Two suction hoses and a bundle of cables rise from a router's cutter and arch freely over the machine. They need holders that keep them together while everything sways.

Requirements:
- Two corrugated hoses, 16 mm outside with a 3.2 mm pitch, side by side at 29 mm centres.
- Between them, up to five cables in a row: two of 3 mm and three of 4 mm. The holder nearest the cutter takes only the two of 3 mm and a lead of 2.6 mm.
- Hoses and cables are already connected at both ends when the holder goes on, and it must come off again by hand.
- It hangs on the hoses alone and must not slide down them.
- Dry, dusty room at 15 to 30 °C.
- 80 a year.

Nothing can be threaded through, so every opening has to snap. I print the clip in PETG, which bends without cracking, and lay it flat so that the layers run round the rings and don't split when these spring open.

Each ring has a wall of about 3.2 mm and a 15.7 mm bore, which pinches the 16 mm hose by 0.3 mm. It is open on one side by 14.4 mm, so the hose snaps in and stays. At 17 mm long it spans five corrugations, which keeps it square to the hose and stops it from sliding.

The cables lie in a slot between the rings, 4.4 mm wide and 18.6 mm long. The five need 18 mm in a row. They go in through a 2.6 mm gap, narrower than the thinnest of them, on the same side as the rings' openings.

The 2.6 mm lead in the holder nearest the cutter is no thicker than that gap is wide, so bare it could slip out. Before it goes in, it gets two turns of 0.15 mm tape along 25 mm there, 4 mm past the clip at each end. They make it 3.2 mm thick, 0.6 mm more than the gap, so it snaps in and stays like the others.

The model, in build123d:

```python
"""Hose clip."""

from functools import cache
from build123d import *

LOOSE = 0.3
HOSE_D = 16
HOSE_X = 14.5
CLIP_H = 17
CLIP_WALL = 3
EYE_W = 4.4
EYE_LANES = (-1.9, 1.1, 4.8, 8.9, 13)
CUT = Mode.SUBTRACT


@cache
def make_hose_clip():
    """Two rings, open behind, that pinch the hoses, and an eye between them into which the leads and cables snap."""
    first, last = EYE_LANES[0] - 1.5, EYE_LANES[-1] + EYE_W / 2
    with BuildPart() as clip:
        with BuildSketch():
            with GridLocations(2 * HOSE_X, 0, 2, 1):
                Circle(HOSE_D / 2 + CLIP_WALL)
            RectangleRounded(14, 13, 2)
            with Locations((0, last / 2 + 1)):
                RectangleRounded(2 * EYE_W, last + 2, 1.5)
            with Locations((0, (first + last) / 2)):
                RectangleRounded(EYE_W, last - first, 1.5, mode=CUT)
            with Locations((0, last)):
                Rectangle(2.6, 2 * EYE_W, mode=CUT)  # a 2.6 mm lead is taped to 3.2 mm, so that it stays in
            with GridLocations(2 * HOSE_X, 0, 2, 1):
                Circle((HOSE_D - LOOSE) / 2, mode=CUT)
                Rectangle(HOSE_D - 1.6, HOSE_D, align=(Align.CENTER, Align.MIN), mode=CUT)
        extrude(amount=CLIP_H / 2, both=True)
    return clip.part


result = make_hose_clip()
```
